Servos on this aircraft hang on removable covers, and the plastic skin, only 0.9 to 1 mm thick, can't hold the covers' screws. Something inside the skin must take four M3 screws, at ±48 mm along the chord and ±30 mm across it from the centre of an 84 × 56 mm skin window that the servo passes through; a rib of the wing or tail stands 36 mm to one side of that centre. The push rod pulls with up to 220 N along the chord, 18 mm outside the skin, through thousands of reversals, and 360 are needed a year.

The rod's pull tries to tip the cover: 220 N × 19 mm, measured to the frame's face, over 96 mm between screws is 44 N on a pair. That is little, but it reverses, and threads in plastic or wood would wear as covers come off for service. So I choose 6061 aluminium, 3 mm thick, which gives an M3 screw six turns of thread.

It is a flat ring, cut by laser, then drilled and tapped in a jig and anodised. The window matches the skin's at 84 × 56 mm, with 5 mm corners. The outside is 108 × 72 mm, which leaves borders of 12 and 8 mm to bond to the skin and spread the load. One long edge ends beside the rib, so it can be glued to that too.

The part in build123d (millimetres):

```python
"""Servo frame, tapped for the cover's screws. X = 0 is the control surface's hinge line, so the window's centre lies at X = -95; the face at Z = 0 is bonded to the skin."""

from build123d import *

LEFT, RIGHT = SIDES = (-1, 1)
PITCH = {3: 0.5, 4: 0.7, 5: 0.8, 6: 1.0, 8: 1.25, 10: 1.5}
COVER_X = -95
COVER_SIZE = (108, 72)
WINDOW = (84, 56)
FRAME_T = 3
COVER_SCREWS = [(COVER_X + a * (COVER_SIZE[0] / 2 - 6), b * (COVER_SIZE[1] / 2 - 6)) for a in SIDES for b in SIDES]


def hole(at, way, d, depth, tapped=False, flat=False):
    """A hole that is drilled in a jig; a tapped one is drilled three pitches deeper at its core size."""
    return {"at": Vector(at), "way": Vector(way).normalized(), "d": d, "depth": depth, "tapped": tapped, "flat": flat}


def bores(holes):
    """The rooms of such holes."""
    rooms = []
    for h in holes:
        r, core, deep = h["d"] / 2, h["d"] / 2, h["depth"]
        steps = [(0, 0), (r, 0), (r, deep)]
        if h["tapped"]:
            core, deep = r - PITCH[h["d"]] / 2, deep + 3 * PITCH[h["d"]]
            steps += [(core, h["depth"]), (core, deep)]
        steps.append((0, deep + (0 if h["flat"] else 0.6 * core)))
        plane = Plane(h["at"], z_dir=h["way"])
        rooms.append(Solid.revolve(Face(Wire.make_polygon([plane.from_local_coords((a, 0, b)) for a, b in steps])), 360, Axis(h["at"], h["way"])))
    return rooms


def tapped_through(points, d, thick):
    return [hole((x, y, thick), (0, 0, -1), d, thick + 2 * PITCH[d], tapped=True) for x, y, *_ in points]


def servo_frame_holes():
    return tapped_through(COVER_SCREWS, 3, FRAME_T)


thick = FRAME_T
holes = servo_frame_holes()

with BuildPart() as frame:
    with BuildSketch():
        with Locations((COVER_X, 0)):
            RectangleRounded(*COVER_SIZE, 6)
            RectangleRounded(*WINDOW, 5, mode=Mode.SUBTRACT)
    extrude(amount=thick)
    add(bores(holes), mode=Mode.SUBTRACT)

result = frame.part
```
